This piece holds a frameless motor behind a strain-wave gear, truly centred on it. Distances are in mm rearward from the gear ring's rear face; angles run counter-clockwise, seen from the rear.

- Gear ring Ø102, with sixteen M3 clearance holes on Ø94, the first at 11.25°. Its seat in the housing continues for 2.
- Front shaft bearing 25 × 32 × 4, from 1.5 to 5.5.
- Stator Ø69.96 × 10, bonded into the case with 0.04 play on the diameter, from 5.5 to 15.5; its windings, up to Ø65, stand out 3 at each end.
- Rear flange, seated at 19: spigot Ø70 × 2, three M3 clearance holes on Ø80 at 0°, 120° and 240°.
- Motor leads leave rearward at 33°, over a width of 17.
- Surrounding bore Ø103 behind the gear's seat. At 180° a harness uses the space beyond radius 40.

Motor torque peaks at 2.2 N·m, and the motor's heat has to reach the housing. Twelve are made a year.

Centring comes from using the gear's own seat. The front of the case spreads into a rim, Ø101.99 × 2 mm, that enters the same bore. Sixteen holes let one set of screws clamp rim and gear ring together, and the rim passes heat into the housing.

Behind it the body is only Ø73, a 1.5 mm wall round the stator. That is ample for 2.2 N·m and leaves the harness its space. Three ears, 4.5 mm thick, carry the rear flange's threads; none lies at 180°.

The stator stops on a narrow shoulder at its outer edge. Inside that, an annular pocket 3.5 mm deep clears the windings by 0.5 mm, and leaves a 2 mm wall round the bearing. A notch at the rear lets the leads out.

It is turned from 6061 bar, which conducts heat well; pocket, ears and notch are milled.

The model, in CadQuery:

```python
"""Motor case. z points rearward, and the gear ring's rear face, the brief's zero, is at z = 28."""

from math import acos, cos, degrees, radians, sin
import cadquery as cq

SCREW_D, CLEAR = 3, 3.4
LEAD_IN, BREAK = 0.5, 0.3
FIT = 0.01
SNUG = 0.01
BLEND = 6.5  # inside corners of milled outlines
CASE_FRONT = 28
RIM_END = 30
CASE_D = 73
FLANGE_Z = 47
CASE_END = 49
EAR_ROOT_D, EAR_D, EAR_W, EAR_T, EAR_PCD, EAR_ANGLES = 74, 87, 6, 4.5, 80, (0, 120, 240)
FRONT_BEARING, FRONT_BEARING_Z, BEARING_WALL = (25, 32, 4), 29.5, 2  # 6705
STATOR_D = 70
STATOR_Z = 33.5
STATOR_END = 43.5
WINDING_D = 65
LEAD_ANGLE = 33
LEAD_NOTCH_R = 31
LEAD_NOTCH_W = 17
SPLINE_D, SPLINE_PCD, SPLINE_SCREWS = 102, 94, 16
CHANNEL_R = 2.5


def polar(r, angle):
    return r * cos(radians(angle)), r * sin(radians(angle))


def ribbed(plane, root_d, tip_d, width, angles, blend):
    """A circle with ribs whose flanks are arcs of the blend radius."""
    root, tip = root_d / 2, tip_d / 2
    top = degrees(width / 2 / tip)
    foot = top + degrees(acos((tip ** 2 + (root + blend) ** 2 - blend ** 2) / (2 * tip * (root + blend))))
    outline = plane.moveTo(*polar(root, angles[0] - foot))
    for a, b in zip(angles, [*angles[1:], angles[0] + 360]):
        outline = (
            outline.radiusArc(polar(tip, a - top), blend)
            .threePointArc(polar(tip, a), polar(tip, a + top))
            .radiusArc(polar(root, a + foot), blend)
            .threePointArc(polar(root, (a + b) / 2), polar(root, b - foot))
        )
    return outline.close()


EAR_SCREWS = [polar(EAR_PCD / 2, a) for a in EAR_ANGLES]
FRONT_BOSS_D = FRONT_BEARING[1] + 2 * BEARING_WALL
WINDING_ROOM, EAR_Z = WINDING_D + 2, FLANGE_Z - EAR_T

# The rim shares the gear ring's seat and screws
rim_r = (SPLINE_D - FIT) / 2
lip_r = (FRONT_BEARING[1] - 2) / 2
bearing_r = (FRONT_BEARING[1] - SNUG) / 2

case = (
    cq.Workplane("XZ")
    .polyline([
        (lip_r, CASE_FRONT + BREAK),
        (lip_r + BREAK, CASE_FRONT),
        (rim_r - BREAK, CASE_FRONT),
        (rim_r, CASE_FRONT + BREAK),
        (rim_r, RIM_END),
        (CASE_D / 2, RIM_END),
        (CASE_D / 2, FLANGE_Z),
        (STATOR_D / 2 + LEAD_IN, FLANGE_Z),
        (STATOR_D / 2, FLANGE_Z - LEAD_IN),
        (STATOR_D / 2, STATOR_Z),
        (bearing_r + BREAK, STATOR_Z),
        (bearing_r, STATOR_Z - BREAK),
        (bearing_r, FRONT_BEARING_Z),
        (lip_r, FRONT_BEARING_Z),
    ])
    .close()
    .revolve(360, (0, 0, 0), (0, 1, 0))
)

ears = (
    ribbed(cq.Workplane("XY", origin=(0, 0, EAR_Z)), EAR_ROOT_D, EAR_D, EAR_W, EAR_ANGLES, BLEND)
    .moveTo(0, 0)
    .circle((CASE_D - 1) / 2)
    .extrude(EAR_T)
)

ring_pocket = (
    cq.Workplane("XY", origin=(0, 0, RIM_END))
    .circle(WINDING_ROOM / 2)
    .circle(FRONT_BOSS_D / 2)
    .extrude(STATOR_Z - RIM_END)
)

lead_notch = (
    cq.Workplane("XY", origin=(0, 0, STATOR_END))
    .center(LEAD_NOTCH_R + 9 / 2, 0)
    .rect(9, LEAD_NOTCH_W)
    .extrude(CASE_END - STATOR_END)
    .edges("|Z")
    .fillet(CHANNEL_R)
    .rotate((0, 0, 0), (0, 0, 1), LEAD_ANGLE)
)

rim_holes = (
    cq.Workplane("XY", origin=(0, 0, CASE_FRONT))
    .polarArray(SPLINE_PCD / 2, 180 / SPLINE_SCREWS, 360, SPLINE_SCREWS)
    .circle(CLEAR / 2)
    .extrude(RIM_END - CASE_FRONT)
)

ear_holes = (
    cq.Workplane("XY", origin=(0, 0, EAR_Z))
    .pushPoints(EAR_SCREWS)
    .circle(SCREW_D / 2)
    .extrude(EAR_T)
)

result = case.union(ears).cut(ring_pocket).cut(lead_notch).cut(rim_holes).cut(ear_holes)
```
